- Running surface for the oil seal of a drive wheel's shaft.
- Measured from the bottom of the recess in the wheel flange: the shaft's boss is 48.06 across and 10.5 long, and a bearing cone sits against its end.
- Seal: 55 x 80 x 8 lip seal, its lip touching about 6 mm from the datum.
- The seal is already in the housing when shaft and ring are pushed in, bearing end first.
- 104 rpm, about 0.3 m/s at the lip, with oil inside and floor dust outside.
- It must not creep on the shaft, and should be replaceable without scrapping it.
- 2,000 a year.

Dust under a lip wears a groove, so the surface has to be hard. A separate ring of 100Cr6 puts the hardness where the lip runs, and a worn one can be changed without touching the shaft.

It is turned from tube, hardened, then plunge ground inside and out. The wall is 3.5: 48 bore, 55 outside. On the 48.06 boss the press fit is 0.06, enough to hold it without a key.

The ring is 10 long on a 10.5 boss. The bearing cone therefore seats on the shaft and not on the ring.

The end that enters the seal first has a long chamfer, 1.5 by 0.7, which lifts the lip on without cutting it. The other edges have only 0.3.

The part in CadQuery (millimetres):

```python
"""Seal track. A hardened and ground ring for the oil seal's lip."""

import cadquery as cq

seal_track_d = 55
track_bore = 48
track_w = 10


def track_outline(bore, outside, length):
    """A ring for a seal to run on; the long chamfer lifts the lip."""
    a, b, c = bore / 2, outside / 2, 0.3
    return [
        (a + c, 0),
        (b - c, 0),
        (b, c),
        (b, length - 1.5),
        (b - 0.7, length),
        (a + c, length),
        (a, length - c),
        (a, c),
    ]


result = (
    cq.Workplane("XZ")
    .polyline(track_outline(track_bore, seal_track_d, track_w))
    .close()
    .revolve(360, (0, 0, 0), (0, 1, 0))
)
```
